Four gloved fingers pull this lever of a caulking gun with 200 N, centred about 70 mm from its pivot, and it must push a pawl on a 4 mm pin, 15.5 mm beyond the pivot, with up to 1,300 N, reached at the end of the swing, where the push rises forward at 26° to the horizontal. The pivot is a 5 mm rivet across a handle channel 18 mm wide inside; the channel's back wall lies 15.4 mm behind the pivot, leans back 11° toward the bottom, and must stop the lever at both ends of a 45° swing that starts with the lever 36.5° forward of vertical and the pin 26° behind it. Between the lever's sides go the pawl, 13.5 mm wide, and a return spring 10.1 mm across and 12.3 mm long round the pivot; 200,000 a year are needed, for use in rain and sealant.

The lever has to be stiff, smooth to the fingers and hollow at the top. A channel open toward the handle gives all three. It is pressed from 1.2 mm S355 sheet, tumbled to take off sharp edges, and zinc plated.

At 16.4 mm wide it clears the handle by 0.8 mm a side, and its 14 mm inside leaves the pawl 0.25 mm a side. It reaches 116 mm from the pivot. Four shallow hollows, 18.5 mm apart, centre the fingers at 71 mm, for a ratio between the arms of 71 / 15.5 = 4.6. The pawl slants, so at the end of the swing its line passes only 10.9 mm from the pivot, and the fingers push it with 200 × 71 / 10.9 = 1,300 N. The hollows are only 0.9 mm deep, so the sheet forms easily.

The cheeks are their own stops. A boss of 6 mm radius round the pin meets the back wall when the lever is open, and a lug 20.5 mm from the pivot meets it when closed. The finger web starts 10 mm below the pivot and leaves the top open for pawl and spring. The holes are 5.2 and 4.2 mm.

CAD program (FreeCAD, mm):

```python
"""Trigger.

The solid's origin is the pivot, midway between the cheeks; x runs down the lever and z toward the fingers.
PIVOT and BACK_X are places in the gun: x forward from the back of the cup that the handle is welded to,
and heights from the axis of the level rod that the pawl pushes.
"""

from math import acos, atan2, cos, degrees, hypot, radians, sin, sqrt
import FreeCAD as App
import Part
from FreeCAD import Vector

HANDLE_T = 1.2
BACK_X = -53.5
BACK_LEAN = 11
PIVOT = (-41.5, -25.5)
PIVOT_D = 5
PIN_D = 4
PLAY = 0.2
TRIGGER_T, TRIGGER_W, TRIGGER_L, TRIGGER_OPEN, SWING = 1.2, 16.4, 116, 36.5, 45
FACE, CROWN_R, CORNER_R, THROAT, HEEL, HEEL_R = 20, 14, 3.5, -4.5, 4.3, 20
HOLLOW_X, HOLLOW_PITCH, HOLLOW_COUNT, HOLLOW_R, HOLLOW_DEPTH, BLEND = 43, 18.5, 4, 36, 0.9, 5
WEB_TOP, ARM, ARM_LEAN = 10, 15.5, 26
LUG_UP, LUG_R, COAT = -39.5, 3.5, 0.08


def polar(r, angle, origin=(0, 0)):
    return origin[0] + r * cos(radians(angle)), origin[1] + r * sin(radians(angle))


def turned(point, angle, origin=(0, 0)):
    return polar(point[1], angle + 90, polar(point[0], angle, origin))


def on_back(up, ahead=0):
    """A point measured along the handle's back from the rod, and ahead of it."""
    return turned((ahead, up), -BACK_LEAN, (BACK_X, 0))


TRIGGER_ANGLE = TRIGGER_OPEN - 90
PIN = polar(ARM, 90 + ARM_LEAN, PIVOT)
PIN_IN_TRIGGER = polar(ARM, 90 + ARM_LEAN - TRIGGER_ANGLE)
BOSS_R = turned((PIN[0] - BACK_X, PIN[1]), BACK_LEAN)[0] - HANDLE_T - COAT
LUG = turned([a - b for a, b in zip(on_back(LUG_UP, HANDLE_T + COAT + LUG_R), PIVOT)], SWING - TRIGGER_ANGLE)

# direction from the boss and lug centres to the straight edge that touches both from below
REACH = (LUG[0] - PIN_IN_TRIGGER[0], LUG[1] - PIN_IN_TRIGGER[1])
UNDER = degrees(atan2(REACH[1], REACH[0]) - acos((BOSS_R - LUG_R) / hypot(*REACH)))


def trigger_form(inset, start=-26, end=TRIGGER_L + 5, foot=-20):
    """The trigger's crowned body with its finger hollows, inset from the outside."""
    half, crown = TRIGGER_W / 2 - inset, CROWN_R - inset
    shoulder = FACE - CROWN_R + sqrt(crown**2 - half**2)
    left, right = Vector(start, -half, shoulder), Vector(start, half, shoulder)
    section = Part.Wire([
        Part.makePolygon([left, Vector(start, -half, foot), Vector(start, half, foot), right]),
        Part.Arc(right, Vector(start, 0, FACE - inset), left).toShape(),
    ])
    body = Part.Face(section).extrude(Vector(end - start, 0, 0))
    corners = [e for e in body.Edges if e.BoundBox.XLength > 1 and e.BoundBox.ZMin > 0]
    body = body.makeFillet(CORNER_R - inset, corners)
    hollows = [
        Part.makeCylinder(
            HOLLOW_R + inset,
            TRIGGER_W,
            Vector(HOLLOW_X + k * HOLLOW_PITCH, -TRIGGER_W / 2, FACE - HOLLOW_DEPTH + HOLLOW_R),
            Vector(0, 1, 0),
        )
        for k in range(HOLLOW_COUNT)
    ]
    body = body.cut(hollows)
    rims = [e for e in body.Edges if isinstance(e.Curve, Part.BSplineCurve)]
    return body.makeFillet(BLEND - inset, rims)


def on_side(x, z):
    return Vector(x, -TRIGGER_W, z)


# side outline, with the pivot and pin holes
boss = [on_side(*polar(BOSS_R, a, PIN_IN_TRIGGER)) for a in (102, (102 + UNDER + 360) / 2, UNDER)]
lug = [on_side(*polar(LUG_R, a, LUG)) for a in (UNDER, UNDER / 2, 0)]
outline = Part.Wire([
    Part.makePolygon([
        lug[2],
        on_side(LUG[0] + LUG_R, THROAT),
        on_side(TRIGGER_L, HEEL),
        on_side(TRIGGER_L, FACE + 5),
        on_side(WEB_TOP, FACE + 5),
        on_side(WEB_TOP, FACE - 5.5),
        boss[0],
    ]),
    Part.Arc(*boss).toShape(),
    Part.LineSegment(boss[2], lug[0]).toShape(),
    Part.Arc(*lug).toShape(),
])
cheek = Part.Face(outline).extrude(Vector(0, 2 * TRIGGER_W, 0))
for x, z, r in ((WEB_TOP, FACE - 5.5, 5), (LUG[0] + LUG_R, THROAT, 2), (TRIGGER_L, HEEL, HEEL_R)):
    corner = min(cheek.Edges, key=lambda e: e.CenterOfMass.distanceToPoint(Vector(x, 0, z)))
    cheek = cheek.makeFillet(r, [corner])
cheek = cheek.cut([
    Part.makeCylinder((PIVOT_D + PLAY) / 2, 2 * TRIGGER_W, on_side(0, 0), Vector(0, 1, 0)),
    Part.makeCylinder((PIN_D + PLAY) / 2, 2 * TRIGGER_W, on_side(*PIN_IN_TRIGGER), Vector(0, 1, 0)),
])

trigger = trigger_form(0).cut(trigger_form(TRIGGER_T)).common(cheek)

result = trigger
Part.show(result)
```
